Two columns, 1,380 mm apart, hold up the fixed cross beam of a pick and place machine, on which a 21 kg head is thrown from side to side. Each stands in the middle of a flat steel plate, 180 mm along the beam and 320 mm across it, and meets the beam's underside, 160 mm deep with 12 mm rounded edges, 322 mm higher up. Beam, columns and head weigh about 1.6 kN, which may rest mostly on one column, and the motor pushes along the beam with up to 800 N, shared by both; the top may sway by no more than 0.01 mm. The machine works indoors, and 200 columns are needed a year.

Sway decides the section. A square tube of 140 x 140 x 8 mm has a second moment of 11.8 × 10⁶ mm⁴. Taken as a plain cantilever, it gives 400 × 322³ / (3 × 210,000 × 11.8 × 10⁶) = 0.0018 mm at the top, well inside the limit. The weight adds only 0.4 MPa.

At 140 mm the tube reaches 2 mm past the flat of the beam's underside before and behind, where the weld fills a gap of 0.2 mm under the rounded edge. Below, it leaves 20 mm of plate on the narrow sides for a fillet weld. S235 welds easily.

The column is sawn to length. The guide seats on the beam are machined after welding and stress relief, so its ends need no accuracy of their own. A 7 mm hole in one side vents the tube, which would otherwise be sealed when it goes into the furnace.

CAD program (OpenSCAD, mm):

```openscad
// Column.

$fn = 96;

DECK_Z = 610;
BEAM_H = 220;
BEAM_WALL = 8;
BEAM_R = 12;
BEAM_Z = 1082;
COLUMN = 140;
SOLE = [180, 320, 20];
SOLE_Z = DECK_Z + SOLE[2];
eps = 0.01;

module rounded_rectangle(w, h, r) {
    offset(r = r)
        square([w - 2 * r, h - 2 * r], center = true);
}

// A length of hollow section, centred on z = 0.
module box_tube(w, h, wall, r, length) {
    linear_extrude(height = length, center = true)
        difference() {
            rounded_rectangle(w, h, r);
            rounded_rectangle(w - 2 * wall, h - 2 * wall, r - wall);
        }
}

module column() {
    difference() {
        box_tube(COLUMN, COLUMN, BEAM_WALL, BEAM_R, BEAM_Z - BEAM_H / 2 - SOLE_Z - SOLE[2]);
        // vent
        translate([0, COLUMN / 2 + eps, 0])
            rotate([90, 0, 0])
                cylinder(d = 7, h = BEAM_WALL + 2 * eps);
    }
}

column();
```
